When its drive lets go, a prosthetic finger has to open by itself, against about 13 N mm from weight and friction at the middle joint, which bends from 0 to 86 degrees. The spring for this sits round that joint, the datum: in a recess 10.8 mm across and 5.1 mm deep, with a gap of 0.2 mm before its open side, over a 7.7 mm arbor. On the outer side a slot 2 mm wide runs from the recess along the finger to 9.5 mm from the axis. On the inner side the first segment offers a wall 4.8 mm above the axis, starting 6.6 mm back from it. Sweat reaches everything, and 800 fingers are built a year.

Torque at the straight finger is what counts, so I want a soft spring that is well wound up, not a stiff one. Stainless spring wire of 0.7 mm, coiled to 9.6 mm mean diameter with 5.9 turns, gives about 12.6 N mm per radian (190,000 x 0.0118 / 178). Wound up by 100 degrees at assembly it starts near 22 N mm, and ends near 41 with the finger shut. Some of that will settle away; how much is to be tested.

The model shows the spring as fitted, with the finger bent 11 degrees and 6.2 turns in the coil. Only the diameter is drawn as coiled: wound up so far, the 9.6 mm shrink to 9.1. Coiled to that shape it would have no torque left to open the finger, so it must be coiled with 111 degrees less, which makes the 5.9 turns.

The turns lie almost touching, at 0.72 mm pitch. Wound up, they take 5.2 mm, which fills the recess and part of the gap before it. Inside, the coil is 8.9 mm, which leaves it room to tighten over the arbor.

The long leg runs 8.5 mm straight back and presses under the first segment's wall. The short one turns outward on a 2 mm radius and lies along the slot. Stress is high, about 1,200 MPa in the coil when shut and more in its end turns, so the spring is stress-relieved after coiling, then passivated.

The model, in CadQuery:

```python
"""Torsion spring as fitted, with the finger bent 11 degrees: it is already wound up by 111 degrees. For the shape to coil, take 111 off SPRING_WRAP and keep SPRING_R, which is drawn as coiled; fitted, the coil is 0.5 mm less in diameter.
Z is the joint's axis and points out of the recess; X points up and Y back along the finger."""

import math
import cadquery as cq


def polar(radius, degrees):
    return radius * math.cos(math.radians(degrees)), radius * math.sin(math.radians(degrees))


FLEX = 11
FIRST_L = 38
GROUND_R, GROUND_ANGLE, CRANK_R, CRANK_ANGLE = 4.8, -125, 4, 135  # crossed four-bar
GROUND_PIN = polar(GROUND_R, GROUND_ANGLE)
CRANK_PIN = polar(CRANK_R, CRANK_ANGLE)
LINK_L = math.dist(GROUND_PIN, (FIRST_L + CRANK_PIN[0], CRANK_PIN[1]))
LEG_SLOT_W = 2
SPRING_WIRE = 0.7
SPRING_R = 4.8
SPRING_TURNS = 6
SPRING_PITCH = 0.72
SPRING_LEGS = (8.5, 2)
SPRING_LIFT = -3.1
SPRING_HOOK_R = 2  # the short leg is bent outward, along the tang


def middle_angle(flex):
    """How far the link bends the middle joint when the knuckle is bent by flex."""
    x, z = polar(GROUND_R, GROUND_ANGLE + flex)
    span = math.hypot(x - FIRST_L, z)
    toward = math.degrees(math.atan2(z, x - FIRST_L)) % 360
    return CRANK_ANGLE - toward + math.degrees(math.acos((span**2 + CRANK_R**2 - LINK_L**2) / (2 * span * CRANK_R)))


MIDDLE = middle_angle(FLEX)
SPRING_LEAN = math.degrees(math.acos(((LEG_SLOT_W - SPRING_WIRE) / 2 + SPRING_HOOK_R) / (SPRING_R + SPRING_HOOK_R)))
SPRING_WRAP = 360 * SPRING_TURNS - SPRING_LIFT + SPRING_LEAN + MIDDLE


def spring_path():
    """Coil about z that starts on +x; the long leg bears in the first segment, the short one in the middle knuckle."""
    coil = cq.Wire.makeHelix(SPRING_PITCH, SPRING_PITCH * SPRING_WRAP / 360, SPRING_R, lefthand=True).Edges()[0]
    start, end = coil.startPoint(), coil.endPoint()
    long_leg = cq.Edge.makeLine(start + cq.Vector(0, SPRING_LEGS[0], 0), start)

    hook_center = end + cq.Vector(*polar(SPRING_HOOK_R, -SPRING_WRAP))
    hook_end = hook_center + cq.Vector(*polar(SPRING_HOOK_R, 180 - SPRING_WRAP + SPRING_LEAN))
    hook = cq.Edge.makeTangentArc(end, cq.Vector(*polar(1, -90 - SPRING_WRAP)), hook_end)
    short_leg = cq.Edge.makeLine(
        hook_end, hook_end + cq.Vector(*polar(SPRING_LEGS[1], -90 - SPRING_WRAP + SPRING_LEAN))
    )
    return cq.Wire.assembleEdges([long_leg, coil, hook, short_leg])


result = (
    cq.Workplane("XZ", origin=(SPRING_R, SPRING_LEGS[0], 0))
    .circle(SPRING_WIRE / 2)
    .sweep(spring_path(), transition="transformed")
)
```
